Under each sloping end of a slider's hood, something has to press a springy steel strip back down onto the body. That is this part; 2,400 a year.

Datum: slider middle, with z from the bed. The strip is 90 wide and 0.15 thick. It descends at 20°, then levels out on a 60 mm bend between x 75.6 and 96.2. Beyond that its underside is at z 62. Labels 0.1 thick on the strip must pass beneath.

The hood is ABS. Its ribs end 2.35 above the strip's underside, following its curve. It offers two sockets at x 84.5, open downwards and closed at z 71.5: a round 3.0 hole at y -36, and a slot 3 x 4, long in y, at y +36. A rubber wiper begins at x 95.4.

The strip pushes up lightly and slides through at 500 mm/s. Until the hood is fitted, the part mustn't fall out.

The strip rubs here for the slider's whole life, so I want acetal against steel, not the hood's ABS. At 2,400 a year it is moulded.

The sole follows the strip's lower bend. It runs from x = 74 to 95, nearly the whole bend, and stops short of the wiper. It is 84 wide, so it presses close to both edges of the 90 strip. It lies 0.2 above the strip's upper face, which lets the labels through, and 2 of thickness fills the space up to the ribs. In use the strip pushes the shoe against them.

Two pegs therefore only place it. They are 3.04 across, 0.04 tight in the round hole and between the slot's flanks, enough to carry a few grams until the hood is on. The slot takes up differences in moulded pitch. The pegs end at z = 70, 1.5 short of the socket floors, so the shoe always seats on the ribs. Their tips are chamfered 0.4.

The model, in FreeCAD:

```python
"""Strip shoe. The strip springs up against its sole and keeps it on the cover's ribs."""

import math
import FreeCAD as App
import Part
from FreeCAD import Vector

TOP = 62  # the lips that the strip lies on
EDGE = 0.4
STRIP_T = 0.15
CREST, RISE, BEND_R, SLOPE = 42, 12, 60, 20
COVER_L = 198
COVER_W = 116
COVER_PLAY = 0.2
RIB_PITCH = 18
RIBS = 5
SHOE_X, SHOE_L, SHOE_W, SHOE_T = 84.5, 21, 84, 2  # an acetal shoe under the ribs of each ramp lays the strip down
SHOE_PEG_D = 3
SHOE_PEG_Z = 70
SHOE_GRIP = 0.04
SHOE_SOLE = STRIP_T + COVER_PLAY  # the labels pass under it
SIDES = (-1, 1)

SHOE_PEGS = [(SHOE_X, side * RIB_PITCH * (RIBS - 1) / 2) for side in SIDES]


def strip_way(lift):
    """Corners (x, z, radius) of a line that lies lift above the strip's underside, where it comes down from the slider."""
    a = math.radians(SLOPE)
    upper, lower = BEND_R + lift, BEND_R + STRIP_T - lift
    x = CREST + upper * math.tan(a / 2)
    return [(x, TOP + RISE + lift, upper), (x + RISE / math.tan(a), TOP + lift, lower)]


def under_strip(lift):
    """All that lies lower than lift above the strip's underside, under the shoe's ramp."""
    (x, z, _), (foot_x, foot_z, radius) = strip_way(lift)
    a = math.radians(SLOPE)
    bend_x = foot_x + radius * math.tan(a / 2)  # the bend ends here and the strip lies flat

    def on_bend(angle):
        return Vector(bend_x - radius * math.sin(angle), -COVER_W, foot_z + radius * (1 - math.cos(angle)))

    bend = Part.Arc(on_bend(a), on_bend(a / 2), on_bend(0)).toShape()
    rest = Part.makePolygon([
        on_bend(0),
        Vector(COVER_L, -COVER_W, foot_z),
        Vector(COVER_L, -COVER_W, TOP - COVER_W),
        Vector(x, -COVER_W, TOP - COVER_W),
        Vector(x, -COVER_W, z),
        on_bend(a),
    ])
    return Part.Face(Part.Wire([bend] + rest.Edges)).extrude(Vector(0, 2 * COVER_W, 0))


shoe = Part.makeBox(SHOE_L, SHOE_W, RISE, Vector(SHOE_X - SHOE_L / 2, -SHOE_W / 2, TOP))
shoe = shoe.common(under_strip(SHOE_SOLE + SHOE_T))
pegs = [Part.makeCylinder((SHOE_PEG_D + SHOE_GRIP) / 2, SHOE_PEG_Z - TOP, Vector(x, y, TOP)) for x, y in SHOE_PEGS]
shoe = shoe.multiFuse(pegs).removeSplitter()
shoe = shoe.makeChamfer(EDGE, [e for e in shoe.Edges if e.CenterOfMass.z > SHOE_PEG_Z - EDGE])
shoe = shoe.cut(under_strip(SHOE_SOLE))

result = shoe
Part.show(result)
```
